A round cleaning robot needs a deck over its works, on which a lift-off clear top rests and through which the dust bin is lifted out. From the robot's axis, with z 0 on the four posts for 2.9 mm screws at x ±112, y ±26 (y back), it must drop in past a bumper lip of radius 147.5 in front of y 14 and a wall lip of radius 145 behind, and its front edge must reach over runners on the bumper at x 142.5 and beyond, just below z 0. The bin is 87 mm wide, from y -39 to 70, with 6 mm corners, and hangs by a 3 mm flange at z 2, under which finger and thumb must get a hold; a 12 mm button sits at y -62, and the clear top, 141.6 in inner radius, stands at z 2 and has magnets, 6 across, at x ±100, y ±60, facing down at z 4.6. The yearly need is 100,000.

The lips fix the outline: a 2 mm plate with a radius of 147 mm in front and 144.6 behind. The wider front half covers the bumper's runners, so they can't ride up. I mould it in ABS, drawn upward.

The bin's opening has a skirt 6 mm deep, which guides the bin and stiffens the plate where it is weakest. Beside it lie two scoops, 17 mm wide, whose floors are 6 mm below the flange, so finger and thumb can reach under from both sides.

A low ring just inside the clear top's rim centres it with 0.2 mm of play. The deck's own magnets, 6 mm across and 2 mm thick, sit 1.6 mm deep in small bosses, which bring them to within 0.2 mm of their partners; flush with the plate they would pull far less. Ribs 2 mm high run across the upper face, and the button is pressed into an 11.8 mm hole.

CAD program (FreeCAD, mm):

```python
"""Deck. Here z = 0 is the floor under the robot's wheels; the screw posts' tops, the brief's z 0, lie at DECK_Z."""

import math
import FreeCAD as App
import Part
from FreeCAD import Vector

DRAFT = 0.6
WALL = 2
CLEAR = 3.2
SIDES = (1, -1)
BUMPER_END = 14
DECK_R = (147, 144.6)
DECK_Z = 89
TOP_R = 144
DECK_SCREWS = [(s * 112, y) for s in SIDES for y in (-26, 26)]
BUTTON_AT = (0, -62)
TOP_MAGNETS = [(s * 100, y) for s in SIDES for y in (-60, 60)]
BIN_HALF = 43.5
BIN_Y = (-39, 70)


def tan(angle):
    return math.tan(math.radians(angle))


def wire(outline, level, grow=0):
    """The outline (u0, u1, v0, v1, corner radius), grown on all sides, at a level."""
    u0, u1, v0, v1, r = outline
    (u0, u1), (v0, v1) = sorted((u0, u1)), sorted((v0, v1))
    centres = [(u1 - r, v0 + r), (u1 - r, v1 - r), (u0 + r, v1 - r), (u0 + r, v0 + r)]
    r += grow
    bends = []
    for k, (u, v) in enumerate(centres):
        angles = [math.radians(90 * k + a) for a in (-90, -45, 0)]
        bends.append([Vector(u + r * math.cos(a), v + r * math.sin(a), level) for a in angles])
    edges = []
    for k, bend in enumerate(bends):
        edges.append(Part.LineSegment(bends[k - 1][-1], bend[0]).toShape())
        edges.append(Part.Arc(*bend).toShape())
    return Part.Wire(edges)


def prism(outline, a, b, grow=0):
    """The outline, from level a to level b, narrowing by the draft."""
    return Part.makeLoft([wire(outline, a, grow), wire(outline, b, grow - abs(b - a) * tan(DRAFT))], True, True)


def rod(u, v, d, a, b):
    return Part.makeCylinder(d / 2, b - a, Vector(u, v, a))


def block(u0, u1, v0, v1, a, b):
    return Part.makeBox(abs(u1 - u0), abs(v1 - v0), b - a, Vector(min(u0, u1), min(v0, v1), a))


def turn(*profile):
    """Revolves corners (radius, z) about z."""
    corners = [Vector(r, 0, z) for r, z in profile]
    return Part.Face(Part.makePolygon(corners + corners[:1])).revolve(Vector(0, 0, 0), Vector(0, 0, 1), 360)


top = DECK_Z + WALL
bin_outline = (-BIN_HALF, BIN_HALF, *BIN_Y, 6)
scoops = [(s * BIN_HALF, s * (BIN_HALF + 17), 15, 39, 3) for s in SIDES]  # finger and thumb reach under the bin's flange

# The wider front of the deck ends at BUMPER_END
half = math.sqrt(DECK_R[0] ** 2 - BUMPER_END ** 2)
left, right = Vector(-half, BUMPER_END, DECK_Z), Vector(half, BUMPER_END, DECK_Z)
front = Part.Wire([
    Part.Arc(left, Vector(0, -DECK_R[0], DECK_Z), right).toShape(),
    Part.LineSegment(right, left).toShape(),
])
deck = Part.Face(front).extrude(Vector(0, 0, WALL))

disc = turn((0, DECK_Z), (DECK_R[1], DECK_Z), (DECK_R[1], top), (TOP_R - 2.6, top), (TOP_R - 2.8, top + 2.5), (TOP_R - 4.3, top + 2.5), (TOP_R - 4.5, top), (0, top))
deck = deck.fuse(disc).removeSplitter()

pads = [prism(bin_outline, DECK_Z + 1, DECK_Z - 6, grow=2.4)]
pads += [block(s * 52, s * 139.3, y - 0.7, y + 0.7, top - 1, top + 2) for s in SIDES for y in (-12, 12)]
pads += [block(s * 51.3, s * 52.7, -129.8, 129.8, top - 1, top + 2) for s in SIDES]
pads += [prism(scoop, DECK_Z + 1, DECK_Z - 6, grow=WALL) for scoop in scoops]
pads += [rod(*s, 8.6, top - 1, top + 2) for s in TOP_MAGNETS]
deck = deck.multiFuse(pads).removeSplitter()

pockets = [rod(*s, 6.1, top + 0.4, top + 2) for s in TOP_MAGNETS]
pockets.append(prism(bin_outline, top, DECK_Z - 6, grow=0.4))
pockets += [rod(*s, CLEAR, DECK_Z, top) for s in DECK_SCREWS]
pockets.append(rod(*BUTTON_AT, 11.8, DECK_Z, top))
pockets += [prism(scoop, top + 3, DECK_Z - 4) for scoop in scoops]
for pocket in pockets:
    deck = deck.cut(pocket)

result = deck.removeSplitter()
Part.show(result)
```
